Each sheet-steel service door of a floor-standing machine turns on two upright pivots, top and bottom. Design the pivot.

Measure from the outer face of the door's end flange. The flange is 1 mm thick with a 9 mm hole. On its inside sits an M8 weld nut 6.5 mm high, so the nut spans 1 to 7.5 mm inward. Outside, a plastic bush with a 6 mm bore, 8 mm long, starts at 0 at the bottom and, at the top, at 1 or 2 mm depending on the door. The door's skin is 9 mm from the pivot axis; along the axis the inside of the door is free.

The door rests on the lower bush, so the pivot carries no weight. With a hand hanging on the free edge it takes 90 N sideways. It must go in from inside the door while the door stands in its opening, and come out again for service. Indoor air, occasional wiping. We need 480 a year.

The pivot has to pass through the nut before it reaches the bush. That makes it a screw with a plain journal ahead of its thread. The journal is 5.9 mm: smaller than the 6.6 mm core of an M8 nut, and 0.1 mm loose in the bush.

The 12 mm head seats on the nut and sets the depth. The tip then stands 9.5 mm outside the door, enough to run right through the lower bush and at least 6.5 mm into the upper one, and its last millimetre tapers to find the bore. At the upper bush the load acts 6.3 mm from the nut: 90 x 6.3 / 20.2 mm³ gives 28 MPa, which is low.

It is turned from 303 stainless bar, which cuts freely and needs no plating on the running surface, then passivated. A relief 2 mm wide under the head lets the thread finish and the head seat flat. A slot 2.5 mm wide, milled across the head, takes a screwdriver.

The model, in CadQuery:

```python
"""Pivot screw.

z = 0 is the head's seat on the nut, 7.5 mm inward of the end flange's outer face; z runs into the door, so the tip points to -z.
"""

import cadquery as cq

PIVOT_D = 6
PIVOT_NUT_H, PIVOT_SLOT, PIVOT_SLOT_DEEP = 6.5, 2.5, 2
RELIEF = (6.2, 2)  # diameter and width of the undercut behind a turned thread

journal, head = (PIVOT_D - 0.1) / 2, 4
root, wide = RELIEF

# A closed (r, z) profile revolved about z.
screw = (
    cq.Workplane("XZ")
    .polyline([
        (0, head), (5.5, head), (6, head - 0.5), (6, 0),
        (root / 2, 0), (root / 2, -wide), (4, -wide),
        (4, -PIVOT_NUT_H), (journal, -PIVOT_NUT_H - 1),
        (journal, -16), (2, -17), (0, -17),
    ])
    .close()
    .revolve(360, (0, 0), (0, 1))
)

slot = (
    cq.Workplane("XY", origin=(0, 0, head))
    .rect(14, PIVOT_SLOT)
    .extrude(-PIVOT_SLOT_DEEP)
)

result = screw.cut(slot)
```
